The column of a robot turns a little more than once round, so its end stop has to move aside and then catch. This part slides along a level pin in the base: a dog on the column pushes it until it meets a buffer.

- Pin: 45 mm, its axis 320 mm from the column's axis and square to the radius. Travel 70 mm each way.
- Buffers on the pin: rings of 70 mm outside diameter, their faces 180 mm apart.
- Dog: reaches out to 295 mm from the column's axis, from 13 mm below the pin's axis to 17 above it, 32 mm wide at its tip.
- Nothing may come closer to the column's axis than 260 mm.
- A fixed rail, about 40 mm wide on top, lies 40 mm below the pin's axis.
- Push: 43 kN from the drive; about 170 kN in a crash, possibly 230.
- Oil mist and chips. 1,500 needed yearly.

180 mm between the buffers less 140 of travel leaves a thickness of 40 mm. That is a plate, so I cut the outline from wear steel of 450 HB by plasma and drill one bore. It is 45.5 mm, loose enough to slide with dirt on the pin.

Round the bore the plate has a radius of 36 mm, so it covers the whole 70 mm buffer. A finger reaches 55 mm from the pin toward the column, to 265 mm from its axis, which leaves 5 mm to the forbidden circle. The dog overlaps it by 30 mm over its full height of 30. At the buffer the dog stands about (50 − 16) / 290 = 0.12, or 7 degrees, askew, so it bears with the corner of its tip. Wear steel stands up to that in daily use; a crash will dent it.

The finger's weight would turn the part round its pin. Its underside is therefore flat and runs 2 mm above the rail, which keeps the finger up in the dog's way.

CAD program (CadQuery, mm):

```python
"""Trailing stop, seen along the pin. The origin lies on the pin's axis, at one face of the plate; x points to the column's axis, y up and z along the pin."""

import math
import cadquery as cq

STOP_D = 45
THICKNESS = 40
CORNER_R = 6
HEAD_R = 36

# Direction from the round corner at (49, 18) to its tangent point with the sloping side
slope = math.atan2(18, 49) + math.acos((HEAD_R - CORNER_R) / math.hypot(49, 18))
nx, ny = math.cos(slope), math.sin(slope)

result = (
    cq.Workplane("XY")
    .moveTo(-36, 0)
    .lineTo(-36, -32)
    .tangentArcPoint((-30, -38), relative=False)
    .lineTo(49, -38)
    .tangentArcPoint((55, -32), relative=False)
    .lineTo(55, 18)
    .tangentArcPoint((49 + CORNER_R * nx, 18 + CORNER_R * ny), relative=False)
    .lineTo(HEAD_R * nx, HEAD_R * ny)
    .tangentArcPoint((-36, 0), relative=False)
    .close()
    .extrude(THICKNESS)
    .faces(">Z")
    .workplane(origin=(0, 0, THICKNESS))
    .hole(STOP_D + 0.5)
)
```
